The swinging arm of a tractor track is pressed down by a tension spring. We need the piece that hangs from the arm and takes the spring's front hook.

The arm is a 76 mm steel tube. The hook's centre must be 215 mm below its axis, in the arm's vertical plane. The spring runs rearward from there and stays parallel to the arm within 3° at every position. It pulls up to 4.1 kN. Its wire is 12 mm thick, and its coils, 80 mm outside, begin close behind the hook. The hook rocks a little in its hole as the arm swings. Expect mud and slush, and 2,000 pieces a year.

The pull runs along the arm, so a flat plate in the arm's plane takes it edgewise. I use 8 mm S355, laser cut, welded under the tube and painted with the arm.

At the tube the lever is 215 − 38 = 177 mm, and 4.1 kN gives 726 N·m. A root 130 mm long brings that down to 32 MPa, which is kind to the weld. From there the front edge tapers towards the hook.

Behind the hole a nose reaches 22 mm, leaving 14.5 mm of steel for the hook to pull on. It is only 44 mm deep, so it fits inside the coils' 56 mm bore. Above it the rear edge steps back, clear of the coils.

The hole is 15 mm for the 12 mm wire, countersunk 1.5 mm on both sides so that no sharp edge cuts into the hook as it rocks.

The part in OpenSCAD (millimetres):

```openscad
// Spring fin.

$fn = 96;

ARM_D = 76;
FIN_T = 8;
FIN_DROP = 215;
FIN_ROOT = 130;
FIN_NOSE = 22;
HOOK_HOLE = 15;
HOOK_CHAMFER = 1.5;
CORNER_R = 12;
BROW_R = 4;
eps = 0.01;

root = -ARM_D / 2;
brow = FIN_NOSE - FIN_DROP;
tip = -FIN_NOSE - FIN_DROP;

// the heel circle touches the tip edge and the sloping back edge
heel = -1.5 * FIN_NOSE;
heel_angle = atan2(root - tip, -FIN_ROOT - heel);
heel_x = heel + CORNER_R / tan(heel_angle / 2);

module corner(x, y) {
    translate([x, y]) circle(r = CORNER_R);
}

module blade() {
    hull() {
        polygon([[0, root], [-FIN_ROOT, root], [-3, brow]]);
        corner(heel_x, tip + CORNER_R);
    }
}

module nose() {
    hull() {
        translate([-3, brow - CORNER_R]) square(CORNER_R);
        corner(heel_x, tip + CORNER_R);
        corner(FIN_NOSE - CORNER_R, tip + CORNER_R);
        corner(FIN_NOSE - CORNER_R, brow - CORNER_R);
    }
}

module fin_profile() {
    // round the inner corner where the blade meets the brow
    offset(r = -BROW_R) offset(delta = BROW_R)
        union() {
            blade();
            nose();
        }
}

// through hole, chamfered at both faces
module hook_hole() {
    r = HOOK_HOLE / 2;
    h = FIN_T / 2;
    rotate_extrude()
        polygon([
            [0, -h - eps],
            [r + HOOK_CHAMFER + eps, -h - eps],
            [r, -h + HOOK_CHAMFER],
            [r, h - HOOK_CHAMFER],
            [r + HOOK_CHAMFER + eps, h + eps],
            [0, h + eps]
        ]);
}

module fin() {
    rotate([90, 0, 0])
        difference() {
            linear_extrude(height = FIN_T, center = true) fin_profile();
            translate([0, -FIN_DROP, 0]) hook_hole();
        }
}

fin();
```
